- A guide rail lies along the top of an aluminium profile. This part holds the rail's M6 screws from inside the profile's slot.
- Screws: 59 of them, 40 mm apart, the middle one at x = 0, through 6.6 mm holes in the rail. Each reaches 11 mm below the profile's top face.
- Slot: mouth 8.5 wide, lips 4.5 thick; below them 20 wide to a depth of 7, then narrowing evenly to 9.6 at 12.2 deep.
- Ends: other parts fill the slot's place beyond x = ±1170.
- The profile is in two lengths that butt at x = 0.
- Carriages with up to 160 N between them roll over the rail all day.
- 40 a year; the mill's travel is 1.7 m.

Fifty-nine loose nuts would each have to be fished into line under the rail. One strip puts all the threads at their 40 mm pitch at once, and since it runs across the butt joint it helps to align the two lengths.

It is 12 x 6 mm S235 bar, sawn to 2338 mm, which leaves 9 mm beyond the last thread and ends at x = ±1169. Under the lips it reaches 10.5 deep, where the slot is 13 wide, so it has 0.5 mm at each flank. A thicker bar of that width would soon touch the sloping walls. The screws reach 11 mm deep and so use all 6 mm of thread, one diameter of steel.

The strip is longer than the mill's travel. Feeding it hole by hole against a stop would add up the errors: 0.02 mm a step makes 0.58 mm at the end threads, 29 steps from the middle, and the rail's holes give the screws only 0.3 mm either way. So the mill drills the core holes by its own scale in two settings: 30 holes, then the bar is moved along and placed by a pin in the last of them for the other 29. Each setting spans 1160 mm. The threads are tapped afterwards.

The model, in CadQuery:

```python
"""Long nut strip. Its top is z = 0 and bears under the slot's lips, 4.5 below the profile's top face."""

import cadquery as cq

PITCH = 15.875
TEETH, PALLETS, PALLET_LINKS, SHORT_LINKS = 52, 10, 46, 41
LINKS = PALLETS * PALLET_LINKS
SHORT_RUN = SHORT_LINKS * PITCH
LONG_RUN = (LINKS - TEETH) / 2 * PITCH - SHORT_RUN
STRIP_W = 12
STRIP_T = 6
STRIP_END = 9
RAIL_HOLE_PITCH = 40
PLATE_IN = 123


def rail_holes(run):
    """Along that run's rail, from its middle."""
    count = round(run / RAIL_HOLE_PITCH)
    return [(k - (count - 1) / 2) * RAIL_HOLE_PITCH for k in range(count)]


def in_strip(run):
    """Those of a rail's screws that go into the nut strip."""
    return [x for x in rail_holes(run) if abs(x) < run / 2 - PLATE_IN]


threads = in_strip(LONG_RUN)

bar = (
    cq.Workplane("XY")
    .rect(2 * (threads[-1] + STRIP_END), STRIP_W)
    .extrude(-STRIP_T)
    .faces(">Z")
    .workplane(origin=(0, 0, 0))
    .pushPoints([(x, 0) for x in threads])
    .hole(6)
)

result = bar
```
